The iron of a four-pole alternator rotor, which carries the field from the shaft to the stator at 1,500 rpm.

Radii are from the shaft's axis; angles from each pole's middle.

- Stator: bore 200, 260 long; gap 1 at the pole's middle, opening to about 2 at its edges for a clean voltage wave
- Shaft seat 58.08, shrunk; key 16 wide, standing 4 out
- Flux: 0.021 Wb a pole
- Field coils: wound on each pole, up to 76 out along the pole and up to 57 from the pole's middle plane
- Sixteen 6 mm damper bars at radius 92, at ±6 and ±18 degrees
- Eight 8 mm rods holding the coil ends, 18 either side of each pole's middle, 80 out along the pole
- 1,200 rotors a year

All four poles come in one piece with the hub, so no pole has to be bolted on against centrifugal force. The shape is the same along its length, which suits stamped laminations: 0.65 electrical steel, interlocked into a stack 260 long.

Pole bodies are 64 wide. 0.021 Wb over 64 × 260 is 1.26 T, which leaves room for leakage before the iron saturates. It also leaves 25 each side for the coil.

The shoes are 120 wide and overhang the coils. Each face is an arc of radius 94 about a point 5 off the axis, so the gap grows from 1 to 2.1 at the tips.

Damper holes are 6.2 and rod holes 8.1, so the bars slide through the whole stack. The 58 bore has a keyway 4.3 deep.

The part in CadQuery (millimetres):

```python
"""Rotor core. The shaft's axis is X, and x counts from the face of the engine's flywheel housing."""

import math

import cadquery as cq

KEY_W = 16
KEYWAY_DEPTH = 4.3
CORE_X, STATOR_BORE, AIR_GAP, ROTOR_SEAT = (155, 415), 200, 1, 58  # 400 V takes 890 ampere-turns a pole at no load, 2590 at 55 A and power factor 0.8
CORE_L = CORE_X[1] - CORE_X[0]
POLE_W = 64
SHOE_W = 120
SHOE_Z = 76
SHOE_OFFSET = 5  # of each pole face's centre: the gap opens from 1 to 2 at the tips, which rounds the wave
DAMPER_D = 6
DAMPER_R = 92
DAMPER_TURNS = (-18, -6, 6, 18)
COIL_ROD_D = 8
COIL_ROD_Y = 18
DAMPER_BARS = [(DAMPER_R * math.cos(math.radians(turn)), DAMPER_R * math.sin(math.radians(turn))) for turn in DAMPER_TURNS]
COIL_RODS = [(SHOE_Z + COIL_ROD_D / 2, s * COIL_ROD_Y) for s in (-1, 1)]

section = cq.Workplane("YZ", origin=(CORE_X[0], 0, 0))


def four_poles(radius, bore, play):
    """The rotor's core, with holes for the damper bars and the coil rods."""
    tip = SHOE_OFFSET + math.sqrt((radius - SHOE_OFFSET) ** 2 - (SHOE_W / 2) ** 2)
    pole = (
        section.moveTo(0, -POLE_W / 2)
        .lineTo(SHOE_Z, -POLE_W / 2)
        .lineTo(SHOE_Z, -SHOE_W / 2)
        .lineTo(tip, -SHOE_W / 2)
        .threePointArc((radius, 0), (tip, SHOE_W / 2))
        .lineTo(SHOE_Z, SHOE_W / 2)
        .lineTo(SHOE_Z, POLE_W / 2)
        .lineTo(0, POLE_W / 2)
        .close()
        .extrude(CORE_L)
    )
    for places, d in ((DAMPER_BARS, DAMPER_D + 0.2), (COIL_RODS, COIL_ROD_D + play)):
        pole = pole.cut(section.pushPoints(places).circle(d / 2).extrude(CORE_L))

    poles = pole
    for k in range(1, 4):
        poles = poles.union(pole.rotate((0, 0, 0), (1, 0, 0), 90 * k))
    return poles.cut(section.circle(bore / 2).extrude(CORE_L))


def keyway(bore):
    height = bore / 2 + KEYWAY_DEPTH
    return section.center(0, height / 2).rect(KEY_W, height).extrude(CORE_L)


core = four_poles(STATOR_BORE / 2 - AIR_GAP, ROTOR_SEAT, 0.1).cut(keyway(ROTOR_SEAT))

result = core
```
